- Closes a vane vacuum pump's second stage, carries the shaft's end and houses the oil pump. 3,000 a year.
- Datum: shaft axis and stator face; angles anticlockwise from the right, seen from the free end.
- Stator: 84 mm across, bore 50.5 mm centred 5.7 mm below the axis; M6 screws at radius 33 mm, 30° and 210°; 4 mm dowels there at 190° and 330°; 3 mm oil way 30 mm right, 5.7 mm down.
- Shaft: 18 mm, 14 mm long, 1,450 rpm anticlockwise; seal 18 x 28 x 6.
- Oil rotor: 30 x 4 mm, journal 28 x 4.7 mm; 52 mm lid with three M3 screws at radius 21 mm.
- 12 mm strainer at the sump; 6 mm balls under 1.85 N and 2.8 N springs feed the stage at 1.5 bar and return surplus at 2.2 bar.
- Case wall 27 mm from the stator; oil at 70 to 90 °C.

This piece is a bearing, an end wall and a pump body in one. Grey iron suits all three: the shaft runs directly in it with oil, and the stator face can be ground flat. It is turned, and its bores are finished on the dowel holes, so that the shaft sits true to the stator.

The 32 mm oil chamber lies 0.95 mm off centre. That leaves 16 - 0.95 - 15 = 0.05 mm beside the rotor for oil to seal. The ports are 1.5 mm deep in a 4 mm chamber, so the vane keeps an unbroken track 2.5 mm wide.

The feed ball closes a 4 mm seat: 1.85 N / 12.6 mm² = 1.5 bar, so room air at 1 bar on the sump cannot lift it when the stage is left under vacuum. Beyond it, a groove 0.3 mm deep meters oil to the stage, and a deeper arc leads to the oil way.

A 3 mm hole drains the room behind the shaft seal to the sump. Without it, the oil pump's pressure would reach the seal.

The part in build123d (millimetres):

```python
"""Bearing cover."""

from collections import namedtuple
from math import cos, radians, sin, tan
from build123d import *

UP = (0, 0, 1)
DOWN = (0, 0, -1)
AFT = (-1, 0, 0)
FAR = (0, 1, 0)
NEAR = (0, -1, 0)
BASE = (Align.CENTER, Align.CENTER, Align.MIN)
Bore = namedtuple("Bore", "at way d depth kind", defaults=["drill"])  # kind: drill, flat, ream, tap or sink
PITCH = {2.5: 0.45, 3: 0.5, 4: 0.7, 5: 0.8, 6: 1, 8: 1, 12: 1.5, 14: 1.5}


def polar(r, angle):
    return r * cos(radians(angle)), r * sin(radians(angle))


def slope(length, angle):
    return length * tan(radians(angle))


CORD = 2
GROOVE_W = 2.5
GROOVE_DEEP = 1.55
STACK_D, STACK_RING = 84, 76
ROTOR_D = 39
BORE_D = 50.5
JOURNAL_D = 18
TOP_GAP = 0.05
ECCENTRIC = (BORE_D - ROTOR_D) / 2 - TOP_GAP
COVER_T = 19
COVER_BEARING = 6
SEAL_D, SEAL_W = 28, 6
AIR_D = 4
STACK_SCREWS = [polar(33, a) for a in (30, 210)]
STACK_SINK = 3.5
DOWELS = [polar(33, a) for a in (190, 330)]
DOWEL_D = 4
BALL_ROOM = 7
OIL_BORE_D = 32
OIL_ROTOR_D = 30
OIL_L = 4
OIL_BOSS_D = 50
OIL_ECCENTRIC, OIL_TURN = (OIL_BORE_D - OIL_ROTOR_D) / 2 - TOP_GAP, -15
OIL_CENTRE = polar(OIL_ECCENTRIC, OIL_TURN)
OIL_SCREWS = [polar(21, OIL_TURN + a) for a in (60, 180, 300)]
OIL_IN, OIL_OUT, OIL_PORT_W, OIL_PORT_DEEP = (17.5, 192, 240), (17.5, 90, 138), 6, 1.5
SUCTION, FEED, SURPLUS = [polar(19, a) for a in (OIL_IN[2], *OIL_OUT[1:])]
CHECK_Z, CHECK_SEAT, CHECK_FACE = 9.5, 3, 21  # seat and face of a ball valve lie so far above its feed hole
STRAINER_D, STRAINER_DEEP = 12, 11
OIL_WAY_R = 30
OIL_WAY_D = 3
JET_DEEP = 0.3
JET = (0, OIL_WAY_R - ECCENTRIC)
COVER_OUT = [(OIL_BOSS_D / 2, COVER_T + OIL_L), (OIL_BOSS_D / 2, COVER_T), (STACK_D / 2, COVER_T)]
COVER_BORE = [(SEAL_D / 2 + 0.2, COVER_T + OIL_L), (SEAL_D / 2 + 0.2, COVER_T), (SEAL_D / 2, COVER_T - 0.5),
              (SEAL_D / 2, COVER_BEARING), (JOURNAL_D / 2, COVER_BEARING), (JOURNAL_D / 2, 0)]
STACK_HOLES = lambda length: [Bore((*p, 0), UP, 6.6, length + 0.5) for p in STACK_SCREWS]
DOWEL_HOLES = lambda z, way, depth: [Bore((*p, z), way, DOWEL_D, depth, "ream") for p in DOWELS]
BALL_VALVE_HOLES = lambda x, y: [Bore((x, y, COVER_T + OIL_L), DOWN, 3, COVER_T + OIL_L - CHECK_Z + 1), Bore((x, STACK_D / 2, CHECK_Z), NEAR, 13, STACK_D / 2 - y - CHECK_FACE, "flat"),
                                 Bore((x, y + CHECK_FACE, CHECK_Z), NEAR, BALL_ROOM, CHECK_FACE - CHECK_SEAT, "flat"), Bore((x, y + CHECK_FACE, CHECK_Z), NEAR, 8, 9, "tap"),
                                 Bore((x, y + CHECK_SEAT, CHECK_Z), NEAR, AIR_D, CHECK_SEAT + 0.5)]
COVER_HOLES = [*STACK_HOLES(COVER_T), *DOWEL_HOLES(0, UP, 9), Bore((*JET, 0), UP, 2, 7),
               *[Bore((*p, COVER_T), DOWN, 12, STACK_SINK, "flat") for p in STACK_SCREWS], *[Bore((*p, COVER_T + OIL_L), DOWN, 3, 6.5, "tap") for p in OIL_SCREWS],
               *BALL_VALVE_HOLES(*FEED), *BALL_VALVE_HOLES(*SURPLUS), Bore((SURPLUS[0], SURPLUS[1] + 11, COVER_T), DOWN, 3, COVER_T - CHECK_Z),  # the surplus returns to the sump
               Bore((SUCTION[0], -STACK_D / 2, CHECK_Z), FAR, STRAINER_D, STRAINER_DEEP, "ream"),  # the oil pump draws from the sump's floor
               Bore((SUCTION[0], STRAINER_DEEP - STACK_D / 2, CHECK_Z), FAR, 5, STACK_D / 2 - STRAINER_DEEP + SUCTION[1]), Bore((*SUCTION, COVER_T + OIL_L), DOWN, 4, COVER_T + OIL_L - CHECK_Z + 2),
               Bore((STACK_D / 2, 0, COVER_BEARING + SEAL_W + 1.6), AFT, 3, 29)]  # the last keeps the oil pump's pressure off the seal


def facing(at, way):
    return Plane(at, z_dir=way).location


def turned(points):
    """A solid of revolution about z."""
    with BuildPart() as solid:
        with BuildSketch(Plane.XZ) as outline:
            Polygon(*[p[:2] for p in points], align=None)
            for r, z, corner in (p for p in points if len(p) == 3):
                fillet(outline.vertices().sort_by_distance((r, z, 0))[0], corner)
        revolve(axis=Axis.Z)
    return solid.part


def tube(outer, inner, length):
    return turned([(inner / 2, 0), (outer / 2, 0), (outer / 2, length), (inner / 2, length)])


def pilot(hole):
    """Diameter and depth of the drill that makes a hole, or goes before its tap or reamer."""
    if hole.kind == "tap":
        return hole.d - PITCH[hole.d], hole.depth + 2 * PITCH[hole.d]
    return (round(hole.d - 0.2, 1), hole.depth + 1) if hole.kind == "ream" else (hole.d, hole.depth)


def drill(holes):
    for hole in holes:
        d, depth = pilot(hole)
        outline = [(0, 0), (hole.d / 2, 0), (hole.d / 2, hole.depth), (d / 2, hole.depth), (d / 2, depth), (0, depth + slope(d / 2, 20) * (hole.kind != "flat"))]
        outline = [(0, 0), (hole.d / 2, 0), (0, hole.depth)] if hole.kind == "sink" else list(dict.fromkeys(outline))
        add(facing(hole.at, hole.way) * turned(outline), mode=Mode.SUBTRACT)


def ring_groove(at, way, bore):
    add(facing(at, way) * tube(bore + CORD + GROOVE_W, bore + CORD - GROOVE_W, GROOVE_DEEP), mode=Mode.SUBTRACT)


def arc_slot(arc, width, mode=Mode.ADD):
    r, first, last = arc
    SlotArc(Edge.make_circle(r, start_angle=first, end_angle=last), width, mode=mode)


def slot(a, b, width):
    SlotCenterPoint((Vector(a) + Vector(b)) / 2, b, width)


with BuildPart() as cover:
    add(turned([*COVER_OUT, (STACK_D / 2, 0), *COVER_BORE[::-1]]))
    with Locations((*OIL_CENTRE, COVER_T)):  # the oil pump's chamber
        Cylinder(OIL_BORE_D / 2, OIL_L, align=BASE, mode=Mode.SUBTRACT)
    with BuildSketch(Plane.XY.offset(COVER_T + OIL_L)):  # its ports are shallow: under them the vane's track runs all round
        for port in (OIL_IN, OIL_OUT):
            arc_slot(port, OIL_PORT_W)
    extrude(amount=OIL_PORT_DEEP, dir=DOWN, mode=Mode.SUBTRACT)
    with BuildSketch(Plane((0, -ECCENTRIC, 0))):  # from the retention valve to the oil way
        arc_slot((OIL_WAY_R, 0, 90), OIL_WAY_D)
    extrude(amount=OIL_PORT_DEEP, dir=UP, mode=Mode.SUBTRACT)
    with BuildSketch():  # meters oil to the second stage's sealing gap, vanes and outer journal
        slot(JET, (0, 0), GROOVE_W)
    extrude(amount=JET_DEEP, mode=Mode.SUBTRACT)
    ring_groove((0, 0, 0), UP, STACK_RING)
    drill(COVER_HOLES)

result = cover.part
```
